This part holds an angle-sensor board behind a motor's rear bearing, centred on the shaft and insulated from the frame. Depths run backward from its seat on the rear shield.

- Shield: bore 62 mm open to the seat, free for nearly 5 mm in front of it; four M3 threads, 35.8 mm from the axis at 0, 90, 180 and 270 degrees; a wall round the seat at 80 mm diameter.
- Shaft: the magnet hub is 14 mm across and ends at 21.5 mm.
- Board: 54 mm across, 1.6 mm thick, front face at 24 mm. All its holes are 23 mm from the axis: 3 mm at 30, 150 and 270 degrees; 2.1 mm at 0 degrees; a slot 2.1 x 3.1 mm at 180 degrees. Parts on its front are up to 4.3 mm high.

The sensor can calibrate out about 0.3 mm of offset. Load is only the board's weight and plugging its harness. Up to 100 °C. 5,000 a year.

Insulation, 100 °C and stable sizes lead to glass-filled PBT, and the many small posts to injection moulding. The shape is a hat, so it draws straight off its core.

Its pilot, 61.95 mm across and 2 mm long, enters the bearing's bore, so the board takes its centre from the same surface as the shaft. The brim is 79 mm across and 2.5 mm thick, with four 3.4 mm holes.

The deck lies 16 mm behind the seat, and three posts 8 mm high carry the board at 24 mm. That leaves 3.7 mm over its tallest parts. The posts have 2 mm holes for thread-forming screws. The deck's 22 mm opening clears the hub by 4 mm.

Screws alone would leave the board loose by their hole play. Two pegs of 2.05 mm centre it, one in the hole and one in the slot, so their spacing cannot jam. Their shoulders stop 0.3 mm short of the board, which rests on the screwed posts only.

The model, in CadQuery:

```python
"""Encoder carrier. An insulating hat over the rear bearing; the board stands on three posts of its deck, centred by two pegs.

z = 0 is the seat on the rear shield and z points to the motor, so the brief's depths are negative here.
The constants that end in _Z count from the motor's mounting face, at its front.
"""

import math
import cadquery as cq

FLANGE_T = 18
HOUSING_LONG = 161
HOUSING_Z = -FLANGE_T
REAR_Z = HOUSING_Z - HOUSING_LONG
CARRIER_SEAT = -15
HUB_Z = -204
HUB_LONG = 11.5
SENSOR_GAP = 2.5  # from the hub to the board; the sensor stands in it, and a spring washer at the motor's front bearing pushes the shaft toward the board
BOARD_SCREW_R = 23
PEG_D = 2.05
PEG_LONG = 2.4
PEG_POST_D = 3.4
BOARD_Z = HUB_Z - HUB_LONG - SENSOR_GAP  # the side with the parts
CARRIER_D, CARRIER_WALL, CARRIER_SCREW_R, CARRIER_HOLE = 79, 2.5, 35.8, 3.4
CARRIER_PILOT_D, CARRIER_PILOT, CARRIER_DECK_BORE, POST_D, POST_HIGH, POST_HOLE = 61.95, 2, 22, 6, 8, 2
CARRIER_Z = REAR_Z + CARRIER_SEAT
CARRIER_HIGH = CARRIER_Z - BOARD_Z


def polar(r, angle):
    return r * math.cos(math.radians(angle)), r * math.sin(math.radians(angle))


def pinwheel(x, y):
    return [(x, y), (-y, x), (-x, -y), (y, -x)]


CARRIER_SCREWS = pinwheel(CARRIER_SCREW_R, 0)
BOARD_SCREWS = [polar(BOARD_SCREW_R, a) for a in (30, 150, 270)]
BOARD_PEGS = [(BOARD_SCREW_R, 0), (-BOARD_SCREW_R, 0)]


def outline(points):
    """A closed outline; a third number rounds that corner."""
    corners = [p[:2] for p in points]
    sketch = cq.Sketch().polygon(corners + corners[:1])
    for x, y, radius in (p for p in points if len(p) > 2):
        sketch = sketch.reset().vertices(cq.selectors.NearestToPointSelector((x, y, 0))).fillet(radius)
    return sketch.reset()


def turned(points):
    """A round piece, from the radius and height of its half section, revolved about z."""
    return cq.Workplane("XZ").placeSketch(outline(points)).revolve(360, (0, 0, 0), (0, 1, 0))


def board_peg():
    """Its post stops short of the board, which only the three screwed posts carry."""
    post, peg, step, end = PEG_POST_D / 2, PEG_D / 2, 0.3 - POST_HIGH, -POST_HIGH - PEG_LONG
    return turned([(0, 0), (post, 0), (post - 0.15, step), (peg, step), (peg, end + 0.6), (peg - 0.35, end), (0, end)]).val()


def hanging_cone(bottom_r, top_r, high):
    """A cone with its top at z = 0."""
    return cq.Solid.makeCone(bottom_r, top_r, high, cq.Vector(0, 0, -high))


def place(shape, points, z=0):
    """A copy of the shape at each point."""
    return cq.Workplane("XY", origin=(0, 0, z)).pushPoints(points).eachpoint(lambda loc: shape.moved(loc), True)


w, brim, pilot, deck = CARRIER_WALL, CARRIER_D / 2, CARRIER_PILOT_D / 2, POST_HIGH - CARRIER_HIGH


def at_root(radius):
    """Picks the circles of this radius where posts meet the deck."""
    return lambda e: abs(e.Center().z - deck) < 1e-3 and abs(e.radius() - radius) < 1e-3


carrier = turned([(pilot, 0), (brim, 0), (brim - 0.1, -w), (pilot + 0.3, -w, 0.6), (pilot - 0.2, deck, w + 1), (CARRIER_DECK_BORE / 2, deck), (CARRIER_DECK_BORE / 2 + 0.1, deck + w),
                  (pilot - 0.2 - w, deck + w, 1), (pilot - w + 0.5, CARRIER_PILOT), (pilot - 0.5, CARRIER_PILOT), (pilot, CARRIER_PILOT - 0.5)])
carrier = carrier.union(place(hanging_cone(POST_D / 2 - 0.15, POST_D / 2, POST_HIGH), BOARD_SCREWS, deck))
carrier = carrier.edges("%CIRCLE").filter(at_root(POST_D / 2)).fillet(0.8)
carrier = carrier.union(place(board_peg(), BOARD_PEGS, deck))
carrier = carrier.edges("%CIRCLE").filter(at_root(PEG_POST_D / 2)).fillet(0.8)
carrier = carrier.cut(place(hanging_cone(POST_HOLE / 2 + 0.05, POST_HOLE / 2 - 0.05, POST_HIGH), BOARD_SCREWS, deck))
carrier = carrier.cut(place(hanging_cone(CARRIER_HOLE / 2 + 0.05, CARRIER_HOLE / 2, w), CARRIER_SCREWS))

result = carrier
```
